Please shape the padding for the back cushion of a leg trainer. The cushion supports the user from hips to head, and he can lift it off and use it in a second place.

Its board is 12 mm plywood, cut to your outline, and a 1 mm cover is stretched over foam and board. The datum is the cushion's lower edge, on its centre line and at the board's underside.

Two steel posts, 260 mm apart inside, stand beside the cushion from 467 mm upward. Shoulder pads hang 68 mm above the datum there. To come off, the cushion must rise 16 mm under those pads.

In a leg press the back takes the full 3.3 kN, spread over about 300 × 450 mm. The cover must lie without creases, and it has no seams at the edges. One cushion per machine, 1,500 a year.

The pads limit the thickness: 68 − 16 leaves 52 mm for the whole cushion. I make it 48 mm, so the foam is 35 mm thick between board and cover. The load is 3,300 N / (300 × 450) = 0.024 MPa, which calls for a firm grade.

The foam is 398 mm wide at the back. From 345 mm up it narrows, and at 465 mm it reaches a 244 mm neck that passes between the posts. It ends in a half round for the head, about 810 mm from the lower edge.

The cover decides the edges. A 14 mm radius runs round the top, and the outline's corners are rounded to about 50 mm, so the sheet can stretch over them without folding.

Moulding gives the rounded edge and the outline in one go; only the thin flash round the underside, where the mould closes, is trimmed off by hand. The flat underside is glued to the board.

CAD program (CadQuery, mm):

```python
"""Back foam."""

import cadquery as cq

BOARD = 12
SKIN = 1
BACK = (48, 15)
BACK_W = 400
NECK_W = 246
WAIST = 345
NECK = 465
HEAD = 688

half = [(0, BACK_W / 2), (WAIST, BACK_W / 2), (NECK, NECK_W / 2)]

board = (
    cq.Workplane("XY")
    .polyline([(x, -y) for x, y in half] + [(HEAD, -NECK_W / 2)])
    .threePointArc((HEAD + NECK_W / 2, 0), (HEAD, NECK_W / 2))
    .polyline(half[::-1], includeCurrent=True)
    .close()
    .extrude(BOARD)
    .edges("|Z")
    .filter(lambda e: e.Center().x < HEAD - 1)
    .fillet(50)
)

size = BACK
under = SKIN

# the foam stands on the board, inset by the skin
body = (
    board.faces(">Z")
    .wires()
    .toPending()
    .offset2D(-under)
    .extrude(size[0] - under - BOARD, combine=False)
)

result = body.faces(">Z").edges().fillet(size[1] - under)
```
